We need the fixed internal gear of a 5:1 planetary stage, which is also the middle of the gearbox case. Take z from its front face and angles counter-clockwise from the right, seen from the rear.

- Three planets run inside: 27 teeth, module 0.9, 20°, centres on a 20.25 mm radius, from z = 9.6 to 23.6.
- The front flange and rear adapter meet it at z = 0 and z = 32. Each has a 67.51 mm spigot, 5 mm long, and the two must share one axis within 0.01 mm.
- The flange has M5 threads on a 39.25 mm radius at 60°, 150°, 240° and 330°. Their screws enter from the rear, heads below the face.
- The adapter's M5 screws sit on a 40.5 mm radius at 30°, 120°, 210° and 300° and reach in 6.5 mm.
- A 5 mm dowel passes through at 39.25 mm, 270°.

Peak load is 477 N a planet, either way, in grease. The outside is exposed and must stay within 90 mm. We build 5,000 a year.

The planets reach a pitch radius of 20.25 + 12.15 = 32.4 mm, which at module 0.9 means 72 teeth.

The tooth load is modest, so 42CrMo4 tube tempered to about 30 HRC will do. It is turned, then broached, and never quenched, so it stays round.

The tooth roots lie on 67.05 mm and the end bores are 67.5, so the broach runs clear at both ends. Those bores are 7.5 mm deep and take the 5 mm spigots. Between them 17 mm of teeth remain, wider than the planets at both sides. The two bores are ground in one set-up to share an axis.

The flange screws get 5.5 mm clearance holes with counterbores 9 mm across and 5.5 deep, which sink the 5 mm heads. The adapter's threads are 8 mm deep. The outside is 89.5 mm, leaving 1 mm beside the counterbores, and is nickel plated against rust.

The part in build123d (millimetres):

```python
"""Ring gear."""

from math import acos, cos, degrees, pi, radians, sin, tan
from build123d import *

X_RING = 22
X_ADAPTER = 54
LEAD = 0.5  # lead-in chamfer
PITCH = {2: 0.4, 2.5: 0.45, 3: 0.5, 4: 0.7, 5: 0.8, 6: 1.0}
TAP_DRILL = {2: 1.6, 2.5: 2.05, 3: 2.5, 4: 3.3, 5: 4.2, 6: 5.0}
CLEARANCE = {2: 2.4, 2.5: 2.7, 3: 3.4, 4: 4.5, 5: 5.5, 6: 6.6}
DRILL_POINT = 140
MODULE = 0.9
PRESSURE_ANGLE = 20
RING_TEETH = 72
RING_D = 89.5
RING_L = X_ADAPTER - X_RING
CENTRING_D = 67.5
RING_SCREW_R, RING_SCREW_START = 39.25, 60
ADAPTER_SCREW_R, ADAPTER_SCREW_START = 40.5, 30
M5_BORE_D, M5_BORE_H = 9, 5.5
RING_TAP = 8
DOWEL_D = 5
DOWEL_AT = (0, -RING_SCREW_R)
RING_TIP_D = MODULE * (RING_TEETH - 2)
RING_SEAT = 7.5  # the teeth take only the middle of the ring
RING_OUT = [(RING_D, 0, LEAD), (RING_D, RING_L, LEAD)]
RING_BORE = [(CENTRING_D, 0, LEAD), (CENTRING_D, RING_SEAT), (RING_TIP_D, RING_SEAT), (RING_TIP_D, RING_L - RING_SEAT),
             (CENTRING_D, RING_L - RING_SEAT), (CENTRING_D, RING_L, LEAD)]


def polar(r, angle):
    return r * cos(radians(angle)), r * sin(radians(angle))


def circle_of(r, count, start=0):
    return [polar(r, start + 360 * k / count) for k in range(count)]


def chain(profile, inside=False):
    """A turned profile as (radius, z), with its chamfers cut."""
    beyond = 999 if inside else 0
    points = [Vector(beyond, profile[0][1]), *(Vector(p[0] / 2, p[1]) for p in profile), Vector(beyond, profile[-1][1])]
    out = []
    for before, corner, after, p in zip(points, points[1:], points[2:], profile):
        size = p[2] if len(p) > 2 else 0
        out += [corner + (before - corner).normalized() * size, corner + (after - corner).normalized() * size] if size else [corner]
    return [(round(v.X, 4), round(v.Y, 4)) for v in out]


def half_section(points, rounded=0):
    """A sketch to revolve, through (radius, z)."""
    with BuildSketch(Plane.XZ) as sketch:
        Polygon(*points, align=None)
        if rounded:
            fillet([v for v in sketch.vertices() if v.X > 0], rounded)
    return sketch.sketch


def turned(outside, bore=None):
    """The half section between an outer profile and a bore; without a bore, down to the axis."""
    return half_section(chain(outside) + (chain(bore, True)[::-1] if bore else [(0, outside[-1][1]), (0, outside[0][1])]))


def drill_depth(size, depth):
    """Full-diameter depth of the core hole under a thread."""
    return round(depth + 2 * PITCH[size], 1)


def point_length(d):
    return d / 2 / tan(radians(DRILL_POINT / 2))


def blind(d, depth):
    """A drilled hole from z = 0 down."""
    with BuildPart() as hole:
        revolve(half_section([(0, 0), (d / 2, 0), (d / 2, -depth), (0, -depth - point_length(d))]), Axis.Z)
    return hole.part


def tapped(size, depth):
    """A blind tapped hole from z = 0 down."""
    with BuildPart() as hole:
        add(blind(TAP_DRILL[size], drill_depth(size, depth)))
        Cylinder(size / 2, depth, align=(Align.CENTER, Align.CENTER, Align.MAX))
    return hole.part


def on_face(z, points, front=False):
    """Places for holes in a face at z that looks to the rear, or to the front."""
    return [Location((x, y, z), (180 * front, 0, 0)) for x, y in points]


def flank(teeth, thin=0.0, inside=False):
    """One involute flank of a tooth that lies on +X, from root to tip, as (radius, angle). For the ring it is a flank of a gap."""
    pitch_r = MODULE * teeth / 2
    base_r = pitch_r * cos(radians(PRESSURE_ANGLE))
    low, high = (pitch_r - MODULE, pitch_r + 1.25 * MODULE) if inside else (pitch_r - 1.25 * MODULE, pitch_r + MODULE)
    involute = lambda a: tan(a) - a
    half = lambda r: degrees((pi * MODULE / 2 - thin) / (2 * pitch_r) + involute(radians(PRESSURE_ANGLE)) - involute(acos(min(base_r / r, 1))))
    first = low if inside else max(base_r, low + 0.4 * MODULE)
    points = [(r, half(r)) for r in (first + (high - first) * k / 4 for k in range(5))]
    return points if inside else [(low, half(first) + degrees(0.3 * MODULE / low)), *points]


def gear_outline(teeth, thin=0.0, inside=False):
    side = flank(teeth, thin, inside)
    with BuildLine() as tooth:
        for way in (-1, 1):
            points = [polar(r, way * a) for r, a in side]
            if inside:
                ThreePointArc(*points[::2])
            else:
                TangentArc(points[1], points[0], tangent=polar(-1, way * side[1][1]))
                ThreePointArc(*points[1:4])
                ThreePointArc(*points[3:])
        (root_r, root_a), (tip_r, tip_a) = side[0], side[-1]
        ThreePointArc(polar(tip_r, -tip_a), (tip_r, 0), polar(tip_r, tip_a))
        ThreePointArc(polar(root_r, root_a), polar(root_r, 180 / teeth), polar(root_r, 360 / teeth - root_a))
    return Face(Wire([edge.rotate(Axis.Z, 360 * k / teeth) for k in range(teeth) for edge in tooth.edges()]))


RING_SCREWS = circle_of(RING_SCREW_R, 4, RING_SCREW_START)
ADAPTER_SCREWS = circle_of(ADAPTER_SCREW_R, 4, ADAPTER_SCREW_START)

# Broached in tempered steel of 30 HRC and never quenched, so that it stays round; its flanks see 410 MPa at peak torque and bear 700.
with BuildPart() as ring:
    revolve(turned(RING_OUT, RING_BORE), Axis.Z)
    with Locations(*on_face(RING_L, RING_SCREWS)):
        CounterBoreHole(CLEARANCE[5] / 2, M5_BORE_D / 2, M5_BORE_H)
    with Locations(*on_face(RING_L, ADAPTER_SCREWS)):
        add(tapped(5, RING_TAP), mode=Mode.SUBTRACT)
    with Locations(DOWEL_AT):
        Hole(DOWEL_D / 2)
    extrude(gear_outline(RING_TEETH, inside=True), RING_L, dir=(0, 0, 1), mode=Mode.SUBTRACT)

result = ring.part
```
